- Joins a robot's plastic wheel to its servo output; four per robot, 8,000 a year.
- Datum: servo case face on the axle, z outward.
- Servo output: 25-tooth spline, 4.95 mm over the teeth and 4.45 mm at the root, ending at z 3.5, tapped M2.
- The wheel's inner hub has a hexagon socket for 8 mm across flats from z 2.9 to its floor at z 9.9, then a 4.8 mm hole up to the outer hub's face at z 13.5.
- One M2 screw through the outer hub into the output must clamp both hubs.
- Torque 0.44 N m at stall. Side load up to 165 N at z 14 when a child leans on the robot.
- The wheel comes off for cleaning.

Spline teeth only 0.25 mm high would wear in a plastic hub that is taken off often, so they go into brass. Free-cutting hexagon bar of 8 mm gives the wheel's drive flats without milling; the rest is turned, and the spline is broached.

The socket is 3.2 mm deep against a 3.5 mm spline, so it seats on the spline's end and stays 0.3 mm off the case. A lead-in helps it on, and a groove 6.4 mm across at the floor takes the broach's chips. The groove is the weakest section: 165 N on a lever of about 11 mm gives some 51 MPa there.

The hexagon is 9.6 mm long and stops at the floor of the hub's socket. A 4.6 mm sleeve goes on through the hub but ends 0.2 mm short of the outer one. The screw therefore presses both hubs against the hexagon's shoulder and not against the sleeve.

The part in FreeCAD (millimetres):

```python
"""Wheel coupler. z points outward from its inner end, which lies 0.3 mm off the servo case's face."""

import FreeCAD as App
import Part
from FreeCAD import Vector
from math import cos, radians, sin, sqrt

WELL_X = 33.5
TRACK_X = 53.5
JOINT_Z = -0.5  # where the two hubs meet, from the wheel's middle, which lies 14 mm off the servo case's face
SERVO_UP = 6
SPLINE_D, SPLINE_ROOT, SPLINE_TEETH, SPLINE_L, SPLINE_PLAY = 4.95, 4.45, 25, 3.5, 0.03  # 25T servo spline
COUPLER_AF, COUPLER_SOCKET, COUPLER_SLEEVE_D, COUPLER_BORE, COUPLER_CHAMFER = 8, 3.2, 4.6, 2.2, 0.3
SOCKET_MOUTH_D, RELIEF_D, RELIEF_W = 5.4, 6.4, 0.5  # lead-in of the spline's socket; groove at its floor for the broach's chips
HEX_FLOOR = 3.6
CLAMP_GAP = 0.2
COUPLER_Z = WELL_X + SERVO_UP + SPLINE_L - COUPLER_SOCKET - TRACK_X  # its inner end, from the wheel's middle
COUPLER_HEX_L, COUPLER_L = JOINT_Z - HEX_FLOOR - COUPLER_Z, JOINT_Z - CLAMP_GAP - COUPLER_Z


def polar(radius, degrees):
    return radius * cos(radians(degrees)), radius * sin(radians(degrees))


def section(*corners):
    """Half a section through a round piece, from corners (r, z)."""
    points = [Vector(0, r, z) for r, z in corners]
    return Part.Face(Part.makePolygon(points + points[:1]))


def prism(corners, height):
    """A prism on z = 0, from corners (x, y)."""
    points = [Vector(x, y, 0) for x, y in corners]
    return Part.Face(Part.makePolygon(points + points[:1])).extrude(Vector(0, 0, height))


def serration(d, root, teeth):
    """The corners of a spline or a straight knurl."""
    return [polar((root if k % 2 else d) / 2, k * 180 / teeth) for k in range(2 * teeth)]


def spline_corners(play=0):
    """The outline of the servo's spline."""
    return serration(SPLINE_D + 2 * play, SPLINE_ROOT + 2 * play, SPLINE_TEETH)


corner, sleeve, bore, c = COUPLER_AF / sqrt(3), COUPLER_SLEEVE_D / 2, COUPLER_BORE / 2, COUPLER_CHAMFER
coupler = prism([polar(corner, 60 * k) for k in range(6)], COUPLER_L)
turned = section((bore, 0), (corner - 2 * c, 0), (corner + c, 3 * c), (corner + c, COUPLER_HEX_L - 3 * c), (corner - 2 * c, COUPLER_HEX_L), (sleeve, COUPLER_HEX_L),
                 (sleeve, COUPLER_L - c), (sleeve - c, COUPLER_L), (bore, COUPLER_L)).revolve(Vector(0, 0, 0), Vector(0, 0, 1), 360)
coupler = coupler.common(turned)
coupler = coupler.cut(prism(spline_corners(SPLINE_PLAY), COUPLER_SOCKET))  # socket for the 25T servo spline
coupler = coupler.cut(Part.makeCone(SOCKET_MOUTH_D / 2, bore, SOCKET_MOUTH_D / 2 - bore))
coupler = coupler.cut(Part.makeCylinder(RELIEF_D / 2, RELIEF_W, Vector(0, 0, COUPLER_SOCKET - RELIEF_W)))

result = coupler.removeSplitter()
Part.show(result)
```
